Side wall of a turntable's cabinet in a spray booth. Cooling air leaves through it, about 20 m³/h, while dust falling outside should not collect in its openings. Two to a machine, 120 a year.

Datum: middle of the side's lower edge, on the outer face; y up.
- Room: 354 wide between the neighbouring panels' folded edges, 314 high between pads and top plate.
- M6 threads in the frame at x = ±164, y = 12, 160 and 298, and at x = 0, y = 12 and 298.
- A foam gasket seals round the edge, on the inner face.
- Two filter mats stand behind, one at y = 54 and one at y = 244, their faces 7 mm behind the datum face. Each breathes through a foam window 91 wide, from 28.5 below to 31.5 above that height.
- Hands touch the outside when it is taken off.

The air leaves through two banks of six louvres, one in front of each mat. Each is 88 long, at 10 mm pitch, so a bank fits inside the foam window. They are pressed inward and cut along the upper edge. What lands on the sloping lip slides out again.

A lip reaches 6.4 mm behind the outer face, just clear of the mat. That leaves a slit of 2.4 mm, about 196 mm² for each louvre, and 20 m³/h passes at 2.4 m/s.

The sheet is 2 mm DC01, soft enough to form, 351 x 313 mm, with eight 6.6 mm screw holes. A turret press punches the holes and makes every louvre with one small tool, so 120 panels a year need no die of their own. The burrs on the outer face are chamfered 0.5 mm before powder coating.

The model, in build123d:

```python
"""Louvre panel."""

from build123d import *

EDGE_BREAK = 0.5  # the chamfer on cut edges that a hand meets
BREAK_OFF, BREAK_LAP = 1, 0.1  # its cutter's point runs so far off the edge, and its flank so far past the face
CABINET = 384
CABINET_H = 314
PANEL_T = 2
PANEL_GAP = 0.5
RETURN_W = 15
SEAM = 1.5
LOUVRE_SCREW_X = 164
SCREW_ROWS = (12, 160, 298)
LOUVRE_L, LOUVRE_W, LOUVRE_H, LOUVRE_PITCH, LOUVRE_COUNT, LOUVRE_BANKS = 88, 6.8, 4.4, 10, 6, (54, 244)
LOUVRE_BREAK_L = 84  # so much of a louvre's cut edge is broken
CLEAR = {4: 4.5, 5: 5.5, 6: 6.6, 8: 9, 10: 11}
LOUVRE_PANEL_W = CABINET - 2 * (RETURN_W + SEAM)
DOWN = (Align.CENTER, Align.CENTER, Align.MAX)
FOOTED = (Align.CENTER, Align.MIN)
FLIP = Rot(180, 0, 0)
LOUVRE_HOLES = [(way * LOUVRE_SCREW_X, y) for way in (-1, 1) for y in SCREW_ROWS] + [(0, SCREW_ROWS[0]), (0, SCREW_ROWS[2])]
LOUVRE_ROWS = [bank + (k - (LOUVRE_COUNT - 1) / 2) * LOUVRE_PITCH for bank in LOUVRE_BANKS for k in range(LOUVRE_COUNT)]


def holes(places, d, z=0, depth=None, up=False, cbore=None, lead=0):
    """Holes from the face at z, downward or upward, through unless a depth is given; with a counterbore or a lead-in chamfer."""
    with Locations(*[Pos(x, y, z) * (FLIP if up else Rot()) for x, y in places]):
        Cylinder(d / 2, depth or 50, align=DOWN, mode=Mode.SUBTRACT)
        if cbore:
            Cylinder(cbore[0] / 2, cbore[1], align=DOWN, mode=Mode.SUBTRACT)
        if lead:
            Cone(d / 2, d / 2 + lead, lead, align=DOWN, mode=Mode.SUBTRACT)


def broken_edges(places, length, off):
    """Chamfers that run out at their ends, on straight edges so far off each place's x axis; the metal lies toward its +z."""
    with BuildPart() as vee:
        with BuildSketch(Plane.XY.offset(-BREAK_LAP)):
            SlotCenterToCenter(length, 2 * (off + EDGE_BREAK + BREAK_LAP))
        extrude(amount=BREAK_LAP + 2 * EDGE_BREAK, taper=45)
    with Locations(*places):
        add(vee.part, mode=Mode.SUBTRACT)


with BuildPart() as hood:  # cut along its upper edge and pressed inward
    with BuildSketch(Plane.YZ):
        Polygon((-LOUVRE_W / 2, 0), (LOUVRE_W / 2, 0), (LOUVRE_W / 2, LOUVRE_H), align=None)
    extrude(amount=LOUVRE_L / 2, both=True)
    with BuildSketch(Plane.XZ):
        Trapezoid(LOUVRE_L, LOUVRE_H, 45, align=FOOTED)
    extrude(amount=LOUVRE_W, both=True, mode=Mode.INTERSECT)
with BuildPart() as panel:
    with BuildSketch():
        with Locations((0, PANEL_GAP)):
            Rectangle(LOUVRE_PANEL_W, CABINET_H - 2 * PANEL_GAP, align=FOOTED)
    extrude(amount=PANEL_T)
    chamfer(panel.edges().group_by(Axis.Z)[0], EDGE_BREAK)
    holes(LOUVRE_HOLES, CLEAR[6], up=True)
    with Locations(*[(0, y, PANEL_T) for y in LOUVRE_ROWS]):
        add(hood.part)
    with Locations(*[(0, y, 0) for y in LOUVRE_ROWS]):
        add(hood.part, mode=Mode.SUBTRACT)
    broken_edges([(0, y + LOUVRE_W / 2 - BREAK_OFF) for y in LOUVRE_ROWS], LOUVRE_BREAK_L, BREAK_OFF)  # each louvre's cut edge, on the outer face

result = panel.part
```
